A pool cleaner stands and crawls on bristles all round its rim. This piece carries them. Origin: the floor under the hose axis, rear +y, in mm.

- Bristle tips reach z = 0 and trail to the rear, leaning 12 degrees. The swept width is at least 340.
- Bundles are stapled into blind holes 4 wide and 6 deep, over a floor of at least 1.5.
- Inside it passes a body 347 x 111, corner radii 56 in front and 18 behind, which wears a 2 mm rubber band.
- Outside, the shroud's rim leaves x = ±194, y = -80 to 86.
- Upward it bears at z = 43.4, on a ledge inside the rim and, in front, on two ribs at x = ±78.
- The shroud's deck above is 2.6 thick with its top at z = 52. It has eight slots, 11 long and 3.8 deep, that run outward from (±121.6, -57.8), (±170.4, -24.2), (±175.9, 28) and (±150, 57.9).
- One hand pulls it off at one end with less than 120 N.
- It carries 16 N and a thousand shocks a minute. 30,000 a year; the mould opens straight.

Leaning holes and a straight-opening mould don't go together. I drill the holes at 12 degrees afterwards, with a flat-ended drill: a common 118 degree point would reach 1.2 mm deeper and leave only 0.8 mm of floor. The ring is injection moulded in ABS, stiff enough to keep a frame this wide in shape.

Two staggered rows run all round at a pitch of 5.6 mm. The outer one lies 14.2 mm outside the body's sides, so the tips sweep about 381 mm. Two straight rows, some 295 mm long, fill the wide rear. Under the tufts the ring is 8 mm thick, which leaves 2 mm beneath a 6 mm hole and still 1.5 mm at the tilted edge. Elsewhere the plate is 3 mm.

Eight arms, 10 mm wide and 2 mm thick, rise through the deck's slots. Each barb overlaps by 1.2 mm, and its back slopes 35 degrees so that a pull frees it, at an estimated 90 N. The shortest arms are free for 18 mm, so the strain is 1.5 × 2 × 1.2 / 18² = 1.1 %.

CAD program (CadQuery, mm):

```python
"""Brush ring."""

import math
import cadquery as cq

DRAFT, LEAST_DRAFT = 0.6, 0.55  # degrees, on the ring's inner faces and on the sides of its arms
WALL = 2.6
LEDGE_Z = 46
SHROUD_DECK_Z = 52
BODY_HALF = [(173.5, -55.5, 56), (173.5, 55.5, 18)]
MOUTH_CHAMFER = 0.8
RING_HOOK_SIZE = (10, 2)
RING_BARB, RING_BARB_SLOPE = 1.2, 35  # the barbs' backs slope, so that a pull of some 90 N at one end pops the ring out
LEAN = 12
TUFT_PITCH = 5.6
TUFT_HOLE_D = 4
TUFT_DEPTH = 6
BRUSH_PLATE = 3
TUFT_FLOOR = 2  # the leaning holes are drilled blind: the staple clamps the tuft's fold on this floor, which bears the head's load
RING_HALF = [(173.5, -59.2, 56), (173.5, 55.5, 18)]
RING_OUTER_HALF = [(192.8, -78.5, 75.3), (192.8, 85.5, 30)]
RING_Z, RING_WALL, RING_DRAFT, RING_GAP, ROW_OFFSETS = 26, 2.5, 3, 2.5, (8, 14.2)  # rows are placed at the floor of their holes
REAR_ROW_LENGTH = 295
REAR_ROW_Y = (75.2, 80.4)


def tan(degrees):
    return math.tan(math.radians(degrees))


def polar(radius, degrees):
    return radius * math.cos(math.radians(degrees)), radius * math.sin(math.radians(degrees))


def both_sides(half):
    """The whole outline from its right half."""
    return [*half, *((-x, y, r) for x, y, r in reversed(half))]


def rectangle(x0, x1, y0, y1):
    return [(x0, y0, 0), (x1, y0, 0), (x1, y1, 0), (x0, y1, 0)]


def outline(corners, z=0, inset=0):
    """A closed wire of lines and corner arcs at height z, moved inward by inset."""
    bends = []
    for before, (x, y, radius), after in zip(corners[-1:] + corners[:-1], corners, corners[1:] + corners[:1]):
        come = cq.Vector(x - before[0], y - before[1], 0).normalized()
        go = cq.Vector(after[0] - x, after[1] - y, 0).normalized()
        turn = math.atan2(come.cross(go).z, come.dot(go))
        inward = cq.Vector(-come.y - go.y, come.x + go.x, 0).normalized()
        corner = cq.Vector(x, y, z) + inward * (inset / math.cos(turn / 2))
        radius = radius and max(radius - math.copysign(1, turn) * inset, 0.2)
        leg, sag = radius * math.tan(abs(turn) / 2), math.copysign(radius / math.cos(turn / 2) - radius, turn)
        bends.append((corner - come * leg, corner + inward * sag, corner + go * leg))
    edges = []
    for bend, following in zip(bends, bends[1:] + bends[:1]):
        if (bend[0] - bend[2]).Length > 1e-6:
            edges.append(cq.Edge.makeThreePointArc(*bend))
        edges.append(cq.Edge.makeLine(bend[2], following[0]))
    return cq.Wire.assembleEdges(edges)


def prism(corners, z0, z1, draft, inset=0.0):
    """An outline extruded from z0 to z1, narrowing by the draft."""
    wires = [outline(corners, z0, inset), outline(corners, z1, inset + abs(z1 - z0) * tan(draft))]
    return cq.Workplane(obj=cq.Solid.makeLoft(wires, True))


def hook(width, thick, z0, catch_z, barb, slope):
    """A snap arm behind the plane y = 0, with its barb toward +y. It leans by the mould's draft, and the barb's back rises by the slope."""
    back, tip_z = (catch_z - z0) * tan(DRAFT), catch_z + (barb + 0.1) * tan(slope)
    top = tip_z + 2 + 2 * barb
    side = [(-back, z0), (0, catch_z), (barb + 0.1, tip_z), (barb + 0.1, tip_z + 0.6), (-0.6, top), (0.1 - thick, top), (-thick - back, z0)]
    return (
        cq.Workplane("YZ", origin=(-width, 0, 0))
        .polyline(side)
        .close()
        .extrude(2 * width)
        .intersect(prism(rectangle(-width / 2, width / 2, -5, 5), z0 - 0.1, top + 1, LEAST_DRAFT))
    )


def facing(x, y, degrees):
    """A place whose +y points in the plan direction given."""
    return cq.Location((x, y, 0), (0, 0, 1), degrees - 90)


CORNER_CENTRE = (BODY_HALF[0][0] - BODY_HALF[0][2], BODY_HALF[0][1] + BODY_HALF[0][2])


def on_corner(degrees, out=0.0):
    """A point on the lower body's front corner, or that far outside it."""
    x, y = polar(BODY_HALF[0][2] + out, degrees)
    return CORNER_CENTRE[0] + x, CORNER_CENTRE[1] + y


def mirrored_places(spots):
    """Places at (x, y, direction), and their counterparts on the left."""
    return [facing(side * x, y, angle if side > 0 else 180 - angle) for x, y, angle in spots for side in (1, -1)]


HOOK_OUT = RING_GAP - 0.1
RING_HOOKS = mirrored_places([(*on_corner(-86, HOOK_OUT), 94), (*on_corner(-25, HOOK_OUT), 155),
                              (BODY_HALF[0][0] + HOOK_OUT, 28, 180), (150, BODY_HALF[1][1] + HOOK_OUT, 270)])  # each faces another


def at_places(shape, places):
    """Copies of a shape at all the places."""
    return cq.Workplane("XY").pushPoints(places).eachpoint(lambda place: shape.moved(place), True)


def tuft_hole(face_z, lean=LEAN):
    """The leaning blind hole for a tuft, from its floor out through the brush's face."""
    return cq.Solid.makeCylinder(
        TUFT_HOLE_D / 2, TUFT_DEPTH + 1, cq.Vector(0, 0, face_z + TUFT_DEPTH), cq.Vector(0, *polar(1, lean - 90))
    )


def ring_row(index):
    """The places of a row of tufts all round the ring. The two rows are staggered."""
    path = outline(both_sides(RING_HALF), 0, -ROW_OFFSETS[index])
    count = round(path.Length() / TUFT_PITCH)
    return [(p.x, p.y) for p in (path.positionAt((k + index / 2) / count) for k in range(count))]


def rear_row(index):
    count = int(REAR_ROW_LENGTH / TUFT_PITCH) + index
    return [((k - (count - 1) / 2) * TUFT_PITCH, REAR_ROW_Y[index]) for k in range(count)]


def ring_tufts():
    return [spot for index in (0, 1) for spot in ring_row(index) + rear_row(index)]


def hook_relief():
    """The notch in the ring's inner edge, through which the core reaches a hook's barb"""
    half = RING_HOOK_SIZE[0] / 2 + 0.5
    return prism(rectangle(-half, half, -0.4, 2), RING_Z, RING_Z + BRUSH_PLATE, DRAFT)


outer, inner, plate_z, bed_z = both_sides(RING_OUTER_HALF), both_sides(BODY_HALF), RING_Z + BRUSH_PLATE, RING_Z + TUFT_DEPTH + TUFT_FLOOR
rows, untufted = both_sides(RING_HALF), prism(rectangle(REAR_ROW_LENGTH / 2 + 2, 200, 50, 90), plate_z, bed_z + 1, -DRAFT)
rear_corner = (
    prism(outer, plate_z, bed_z + 1, -DRAFT, RING_WALL + 0.1)
    .intersect(untufted)
    .cut(prism(rows, plate_z, bed_z + 1, DRAFT, -ROW_OFFSETS[1] - TUFT_HOLE_D))
)
ring_hook = hook(*RING_HOOK_SIZE, plate_z - 0.5, SHROUD_DECK_Z, RING_BARB, RING_BARB_SLOPE)

result = (
    prism(outer, RING_Z, LEDGE_Z - WALL, RING_DRAFT)
    .cut(prism(outer, bed_z, LEDGE_Z, -DRAFT, RING_WALL))
    .cut(prism(rows, plate_z, LEDGE_Z, -DRAFT, -2))
    .cut(rear_corner)
    .cut(rear_corner.mirror("YZ"))
    .cut(prism(inner, RING_Z, LEDGE_Z, -DRAFT, -RING_GAP))
    .cut(prism(inner, RING_Z, RING_Z + 2 * MOUTH_CHAMFER, 45, -RING_GAP - MOUTH_CHAMFER))
    .cut(at_places(hook_relief().val(), RING_HOOKS))
    .union(at_places(ring_hook.val(), RING_HOOKS))
    .cut(at_places(tuft_hole(RING_Z), ring_tufts()))
)
```
